Ahead of the main bulkhead, a drone's centre wing is a hollow nose of 1.4 mm ASA sheet. Upright webs, 40 mm apart, tie the upper and lower skins together so that neither buckles under 9 MPa along the span. This is the foremost web.

Datum: the outboard face of a 3 mm rib, and the wing's parting plane.

- Inside of the skins above and below the plane, at the middle of the web's thickness: 37.3 and 17.7 mm at the rib, 27.5 and 12.1 at 43 mm outboard, 17 and 7.4 at 81 mm. Toward the leading edge both close in: by 0.14 and 0.05 mm per mm at the rib, by 0.5 and 0.2 at 81 mm.
- The rib may be pierced by a slot up to 8.2 mm high, centred 6 mm above the plane.
- A strip that joins the skins at the leading edge crosses the web's line beyond 82 mm.
- Closed in for life, with damp air; weight counts.
- 400 a year, one piece for both sides.

A web here works as a line of support for two skins, so its edges matter and its middle hardly does. I cut it from 3 mm plywood by laser, with both edges following the skins. The cut is square and the skins slope, so each edge bears only along its front; behind it a wedge opens, up to 1.6 mm at the outer end of the upper edge. Thickened epoxy, laid on before each shell closes, fills the wedge and makes the joint.

Two windows with 4 mm corners take out the middle. They leave rails of 6 to 7 mm along each skin, an 8 mm post between them and 8 mm at either end. The post keeps the rails from bowing toward each other.

At the inner end a tongue 8 mm high and 3 mm long passes through the rib and finishes flush, which sets height and position without a jig. The outer end stops about 81 mm from the rib, just before the leading-edge strip would run into it. Being flat, the piece serves the other wing turned over.

Bare plywood would swell and in time come apart in the damp air of the closed nose. So I ask for a waterproof-glued grade, EN 314-2 class 3, with a coat of thin epoxy on faces, edges and windows before it goes in, rubbed dull where it is bonded. The laser's char is sanded off the edges first, so that the coat grips wood. At 0.05 mm the coat adds about 0.3 g and makes the tongue 8.1 mm high, which still enters a slot of 8.2 mm.

The part in CadQuery (millimetres):

```python
"""Nose web c, lying flat. In the finished piece x runs outboard from the aircraft's middle, so the rib's outboard face is at x = 201.5; y is up from the parting plane.
The mould lines, the skin functions and the names in _X and _Y keep the aircraft's axes: x forward, y outboard."""

import functools
import math
import cadquery as cq

SIDES = (1, -1)  # upper skin, lower skin
BODY = (
    (0, 692, -500, 86, 210, 0.62, 0.40, 124, 370, 0.58, 0.58),
    (18, 683, -494, 86, 208, 0.62, 0.40, 122, 365, 0.58, 0.58),
    (45, 660, -440, 85, 200, 0.62, 0.44, 116, 345, 0.58, 0.58),
    (72, 630, -368, 82, 180, 0.62, 0.54, 105, 310, 0.58, 0.60),
    (100, 582, -312, 77, 145, 0.62, 0.66, 85, 265, 0.60, 0.68),
    (130, 504, -276, 66, 110, 0.64, 0.78, 54, 210, 0.62, 0.80),
    (160, 390, -254, 53, 74, 0.64, 0.90, 31, 150, 0.60, 0.92),
    (195, 285, -239, 45, 46, 0.60, 1.00, 20, 98, 0.54, 1.04),
    (245, 216, -229, 41, 26, 0.54, 1.12, 16, 60, 0.48, 1.18),
    (320, 163, -223, 38, 12, 0.50, 1.22, 14, 36, 0.46, 1.30),
    (420, 133, -224, 37, 4, 0.50, 1.28, 13, 24, 0.45, 1.38),
    (560, 111, -231, 36, -2, 0.50, 1.30, 13, 15, 0.45, 1.40),
    (720, 90, -235, 34, -18, 0.50, 1.30, 12.2, -2, 0.45, 1.40),
    (950, 57, -241, 31, -42, 0.50, 1.30, 11, -28, 0.45, 1.40),
    (1170, 19, -246, 27, -69, 0.50, 1.30, 9.6, -57, 0.45, 1.40),
    (1350, -21, -250, 23, -97, 0.50, 1.30, 8.2, -86, 0.45, 1.40),
    (1500, -72, -254, 17, -132, 0.50, 1.30, 6.2, -123, 0.45, 1.40),
    (1585, -128, -256, 11, -170, 0.50, 1.30, 4.2, -164, 0.45, 1.40),
    (1628, -184, -258, 5, -208, 0.50, 1.30, 2.4, -205, 0.45, 1.40),
    (1646, -236, -259, 1, -244, 0.50, 1.30, 1, -243, 0.45, 1.40),
)
WING = tuple((-row[0], *row[1:]) for row in BODY[:0:-1]) + BODY
NOSE_FULL, TAIL_FULL = 2.3, 1.9  # fullness ahead of and behind the crest
SINK = 0.5
BLUNT = 0.3
CHINE_W = 8
GLUE = 0.12
FIT = 0.1
PLY = 3  # waterproof-glued, and sealed all over with thin epoxy before it goes in
THICK_PLY = 6
FRONT_BULKHEAD_X = 48.5
BOOM_RIB_Y = 502.5
TAB_Z, TAB_H = 6, 8
STRINGER_PITCH = {1: 40, -1: 50}
NOSE_RIB_Y = 200
NOSE_WEBS_X = tuple(FRONT_BULKHEAD_X + k * STRINGER_PITCH[1] for k in (1, 2, 3))
WINDOW_RAIL, WINDOW_POST, WINDOW_PITCH, WINDOW_R = 7, 8, 45, 4  # what a lightened plate keeps along each skin and between its windows


def between(rows, at):
    """The row at `at`, on curves through the given rows that never overshoot them."""
    k = min(max(sum(row[0] <= at for row in rows) - 1, 0), len(rows) - 2)

    def rate(i):
        return [(b - a) / (rows[i + 1][0] - rows[i][0]) for a, b in zip(rows[i], rows[i + 1])]

    def slope(i):
        if i in (0, len(rows) - 1):
            return rate(min(i, len(rows) - 2))
        return [2 * p * q / (p + q) if p * q > 0 else 0 for p, q in zip(rate(i - 1), rate(i))]

    h = rows[k + 1][0] - rows[k][0]
    t = (at - rows[k][0]) / h
    return [(1 + 2 * t) * (1 - t) ** 2 * a + t * (1 - t) ** 2 * h * p + t * t * (3 - 2 * t) * b + t * t * (t - 1) * h * q
            for a, b, p, q in zip(rows[k], rows[k + 1], slope(k), slope(k + 1))]


station = functools.cache(between)


def height(x, y, side=1, lines=WING):
    """How far the upper (1) or lower (-1) mould stands from the parting."""
    row = station(lines, y)
    (le, te), (top, crest, nose, tail) = row[1:3], row[3:7] if side > 0 else row[7:11]
    if x > crest:
        return (top + SINK) * max(1 - ((x - crest) / (le - crest)) ** NOSE_FULL, 0) ** nose - SINK
    return (top - BLUNT) * max(1 - ((crest - x) / (crest - te)) ** TAIL_FULL, 0) ** tail + BLUNT


def level(x, y, off, side=1, lines=WING):
    """The same for a surface that lies `off` outside the mould."""
    dx = height(x + 0.5, y, side, lines) - height(x - 0.5, y, side, lines)
    dy = height(x, y + 0.5, side, lines) - height(x, y - 0.5, side, lines)
    return height(x, y, side, lines) + off * math.hypot(1, dx, dy)


def edge_of(inside, a, b):
    """Where between a (inside) and b a test stops being true."""
    for _ in range(30):
        a, b = ((a + b) / 2, b) if inside((a + b) / 2) else (a, (a + b) / 2)
    return a


def web_outline(origin, way, start, end, thick=PLY, lines=WING, count=28, gap=GLUE):
    """The room inside the skins for an upright plate along a line in plan. In the sketch, x runs along it and y up."""
    def reach(u, side):
        return min(level(origin[0] + way[0] * u - way[1] * v, origin[1] + way[1] * u + way[0] * v, -gap, side, lines) for v in (-thick / 2, thick / 2))

    def fits(u):
        return min(reach(u, 1), reach(u, -1)) > 0.8 and reach(u, 1) + reach(u, -1) > 7

    middle = (start + end) / 2
    start, end = (u if fits(u) else edge_of(fits, middle, u) for u in (start, end))
    steps = [k / count for k in range(count + 1)]
    us = [start + (end - start) * (0.25 * t + 0.75 * (1 - math.cos(math.pi * t)) / 2) for t in steps]
    top, bottom = ([(u, side * reach(u, side)) for u in us] for side in SIDES)
    return (
        cq.Sketch()
        .spline(top)
        .spline(bottom)
        .segment(top[0], bottom[0])
        .segment(top[-1], bottom[-1])
        .assemble()
    )


def plate(sketch, thick=PLY):
    """Flat, about its middle plane."""
    return cq.Workplane("XY").placeSketch(sketch).extrude(thick / 2, both=True)


def spans(start, end):
    """Even windows from start to end, with a post between each two."""
    count = math.ceil((end - start) / WINDOW_PITCH)
    step = (end - start + WINDOW_POST) / count
    return [(start + k * step, start + (k + 1) * step - WINDOW_POST) for k in range(count)]


def lightening(origin, way, places, rail=WINDOW_RAIL):
    """Windows for an upright plate along a line in plan; they leave a rail along each skin."""
    windows = cq.Workplane("XY").workplane(offset=-PLY)
    for span in places:
        top, bottom = ([(u, side * (height(origin[0] + way[0] * u, origin[1] + way[1] * u, side) - rail)) for u in sorted(span)] for side in SIDES)
        windows = windows.polyline([*bottom, *top[::-1]]).close()
    return windows.extrude(2 * PLY).edges("|Z").fillet(WINDOW_R)


def chine_x(y):
    """Where the outer edge of a chine strip, at the leading edge, meets the nearer skin."""
    le = station(WING, y)[1]
    return edge_of(lambda x: min(level(x, y, -GLUE, side) for side in SIDES) > THICK_PLY / 2, le - 60, le)


def chine_inside(y):
    """The same for its inner edge."""
    return chine_x(y) - CHINE_W * math.hypot(1, chine_x(y + 0.5) - chine_x(y - 0.5))


WEB_HALF = BOOM_RIB_Y - PLY / 2 - FIT
k = 2

x, start = NOSE_WEBS_X[k], NOSE_RIB_Y + PLY / 2 + FIT
end = edge_of(lambda y: chine_inside(y) > x + PLY, start, WEB_HALF)
outline = web_outline((x, 0), (0, 1), start, end, gap=GLUE / 4)
windows = lightening((x, 0), (0, 1), spans(start + WINDOW_POST, end - WINDOW_POST))
tenon = cq.Workplane("XY").box(2 * PLY, TAB_H, PLY).translate((start, TAB_Z, 0))

result = plate(outline).union(tenon).cut(windows)
```
